A hand-held control box feeds five air muscles at 0.5 MPa. One block must distribute the air, carry the valves and let a sensor read each outlet.

Datum: the middle valve's lower screw, x across, z up.
- Five valves stand side by side on the front, each 10 mm wide. Each has M2 screws at z = 0 and 15, a supply port at z = 4.5 and an outlet port at z = 10.5.
- Five push-in fittings, M5, 8 mm across, point up. The inlet regulator, also M5, is at the left end.
- A circuit board lies behind, its face 20.5 mm from the valves' seats. Its sensors are at 10.5 mm pitch at z = 11.5, with 3 mm spouts that end 11.5 mm from the valves' seats, sealed by 3 x 1.5 mm O-rings. A plastic frame, 2.2 mm thick, lies between the block and the sensors and keeps the O-rings in their seats. M2.5 screws hold board and frame at x = ±15.75, z = 20.
- Light enough to hold in the hand.
- 25 a year.

Every passage can be a straight blind hole, so the block is milled from 6061-T6 bar, then drilled and tapped from four sides. It measures 54 x 14.5 x 26 mm. Printed plastic would be lighter, but M2 threads and O-ring seats want metal.

One 4.2 mm gallery runs from the inlet behind all five supply ports and stops 3.7 mm short of the far end, so it needs no plug. Five more 4.2 mm holes come down from the fittings and end 2.1 mm above the gallery. The valves' outlet ports and the sensors' holes break into them.

The 10.5 mm pitch leaves 0.5 mm between valves and 2.5 mm between fittings. The board's screws go between the outlets, where 1.5 mm of metal remains on either side. The valves' ports are 1.5 mm holes, 8 mm deep. Each sensor hole has a seat 5.4 mm wide and 2.1 mm deep for its O-ring.

CAD program (FreeCAD, mm):

```python
"""Manifold. Air runs from the inlet along the gallery, through each valve and up to its outlet, where a sensor reads it.

Here z starts at the block's underside, 3 mm below the brief's datum; y runs back from the valves' seats.
"""

import math

import FreeCAD as App
import Part
from FreeCAD import Vector

DIGITS = ("little", "ring", "middle", "index", "thumb")  # whose muscles the outlets feed, from left to right
CHANNEL_PITCH = 10.5
MANIFOLD_HALF, MANIFOLD_T, MANIFOLD_H, DRILL_ANGLE = 27, 14.5, 26, 140
GALLERY_Y, GALLERY_Z, GALLERY_END, OUTLET_FOOT = 9, 7, 22.5, 12
PORT_THREAD, PORT_DRILL, PORT_THREAD_L = 5, 4.2, 5  # M5 ports for push-in fittings
VALVE_PORTS, VALVE_PORT_D, VALVE_SCREWS, VALVE_TAP_L = (7.5, 13.5), 1.5, (3, 18), 4
SENSOR_Z = 14.5
RING_SEAT_D = 5.4
RING_SEAT_DEPTH = 2.1
SENSOR_HOLE = 3.5
BOARD_SCREW_Z = 23
BOARD_TAP_L = 7


def tan(degrees):
    return math.tan(math.radians(degrees))


def turned(profile):
    """A solid about z from its half section (radius, z)."""
    points = [Vector(r, 0, z) for r, z in profile]
    face = Part.Face(Part.makePolygon(points + points[:1]))
    return face.revolve(Vector(0, 0, 0), Vector(0, 0, 1), 360)


CHANNELS = [(k - (len(DIGITS) - 1) / 2) * CHANNEL_PITCH for k in range(len(DIGITS))]
BOARD_SCREWS = [side * 1.5 * CHANNEL_PITCH for side in (-1, 1)]
INLET = App.Placement(Vector(-MANIFOLD_HALF, GALLERY_Y, GALLERY_Z), App.Rotation(Vector(0, 1, 0), -90))
OUTLETS = [App.Placement(Vector(x, GALLERY_Y, MANIFOLD_H), App.Rotation()) for x in CHANNELS]
FRONT, BACK = App.Rotation(Vector(1, 0, 0), 90), App.Rotation(Vector(1, 0, 0), -90)
# places, d, depth, thread, seat, mouth_depth
MANIFOLD_HOLES = {
    "valve ports": ([App.Placement(Vector(x, 0, z), FRONT) for x in CHANNELS for z in VALVE_PORTS],
                    VALVE_PORT_D, GALLERY_Y - 1, 0, 0, 0),
    "valve screws": ([App.Placement(Vector(x, 0, z), FRONT) for x in CHANNELS for z in VALVE_SCREWS],
                     1.6, VALVE_TAP_L + 1.2, 2, 0, VALVE_TAP_L),
    "sensor ports": ([App.Placement(Vector(x, MANIFOLD_T, SENSOR_Z), BACK) for x in CHANNELS],
                     SENSOR_HOLE, MANIFOLD_T - GALLERY_Y - 0.5, 0, RING_SEAT_D, RING_SEAT_DEPTH),
    "board screws": ([App.Placement(Vector(x, MANIFOLD_T, BOARD_SCREW_Z), BACK) for x in BOARD_SCREWS],
                     2.05, BOARD_TAP_L + 1.5, 2.5, 0, BOARD_TAP_L),
    "outlets": (OUTLETS, PORT_DRILL, MANIFOLD_H - OUTLET_FOOT, PORT_THREAD, 0, PORT_THREAD_L),
    "inlet and gallery": ([INLET], PORT_DRILL, MANIFOLD_HALF + GALLERY_END, PORT_THREAD, 0, PORT_THREAD_L),
}


def drill_point(d):
    return d / 2 / tan(DRILL_ANGLE / 2)


def drilled(places, d, depth, thread, seat, mouth_depth):
    wide = (thread or seat) / 2
    mouth = [(wide, 1), (wide, -mouth_depth), (d / 2, -mouth_depth)] if wide else [(d / 2, 1)]
    cut = turned([(0, 1), *mouth, (d / 2, -depth), (0, -depth - drill_point(d))])
    return [cut.transformed(place.toMatrix()) for place in places]


block = Part.makeBox(2 * MANIFOLD_HALF, MANIFOLD_T, MANIFOLD_H, Vector(-MANIFOLD_HALF, 0, 0))
cuts = [cut for hole in MANIFOLD_HOLES.values() for cut in drilled(*hole)]

result = block.cut(cuts).removeSplitter()
Part.show(result)
```
